Boards are pushed against this arm to set their length at a saw fence. It hangs in front of the fence and flips up out of the way.

Datum: the pivot axis, horizontal and parallel to the fence.
- Axle: 9.97 mm across. Along it, 14 mm is free between a 14 mm thrust washer and a 12 mm retaining washer. A wave washer behind the thrust washer presses with about 60 N and takes up the end play.
- The track's top is 9 mm below the axis. The fence's face is 19 mm in front of it, and the arm rests on that face when down.
- The table is 69 mm below the axis; boards are 15 mm thick or more.
- Load: 200 N parallel to the axis, either way, anywhere on the face.
- It swings up 90 degrees or more. Behind the pivot lies a plate, 16 to 32 mm back and 1.5 mm above the axis, which may serve as the upper stop.
- Users bolt on a wooden facing, M6.

1,500 a year, light enough for friction to hold it up.

Low weight decides the material: in 6061-T6 the arm is about 60 g. It is milled in profile from both sides, reamed and black anodised, with bore and thrust face cut in one set-up so that the face runs true.

The bar is 16 x 14 mm. Its back is 20 mm in front of the axis, so it hangs about plumb on the fence, and it ends 62 mm below the axis, which catches 7 mm of a 15 mm board. The top end reaches 24 mm above the axis; when the arm is raised, this heel lands on the plate behind at about 129 degrees.

The lug has a 7 mm radius, which passes 2 mm over the track, and 3.5 mm fillets at its root. The 10 mm bore leaves 2 mm of wall, 1 mm at the chamfers. That is the weak spot: 200 N at the far corner makes 14.3 N·m there, to be proved by test. A 6.5 mm cross hole takes the facing's bolt.

CAD program (CadQuery, mm):

```python
"""Stop arm."""

import cadquery as cq

CORNER_R = 2.5
ARM_T, ARM_EDGE = 14, 1
PIVOT_BORE = 10  # reamed
BAR_L, BAR_W, BAR_TOP, BAR_OFFSET = 86, 16, 24, 20
BAR_MIDDLE = (BAR_OFFSET + BAR_W / 2, BAR_TOP - BAR_L / 2)
LUG_R, ROOT_R = 7, 3.5
CROSS_HOLE_D = 6.5

bar = (
    cq.Workplane("YZ")
    .center(*BAR_MIDDLE)
    .rect(BAR_W, BAR_L)
    .extrude(-ARM_T)
    .edges("|X")
    .fillet(CORNER_R)
)
lug = (
    cq.Workplane("YZ")
    .moveTo(BAR_OFFSET, LUG_R)
    .lineTo(0, LUG_R)
    .threePointArc((-LUG_R, 0), (0, -LUG_R))
    .lineTo(BAR_OFFSET, -LUG_R)
    .close()
    .extrude(-ARM_T)
)
holes = (
    cq.Workplane("YZ")
    .circle(PIVOT_BORE / 2)
    .moveTo(*BAR_MIDDLE)
    .circle(CROSS_HOLE_D / 2)
    .extrude(-ARM_T)
)

# The two corners where the lug meets the bar
roots = cq.selectors.BoxSelector(
    (-ARM_T, BAR_OFFSET - 1, -LUG_R - 1), (0, BAR_OFFSET + 1, LUG_R + 1)
)

arm = bar.union(lug).edges("|X").edges(roots).fillet(ROOT_R)
arm = arm.faces("|X").edges().chamfer(ARM_EDGE)

result = arm.cut(holes)
```
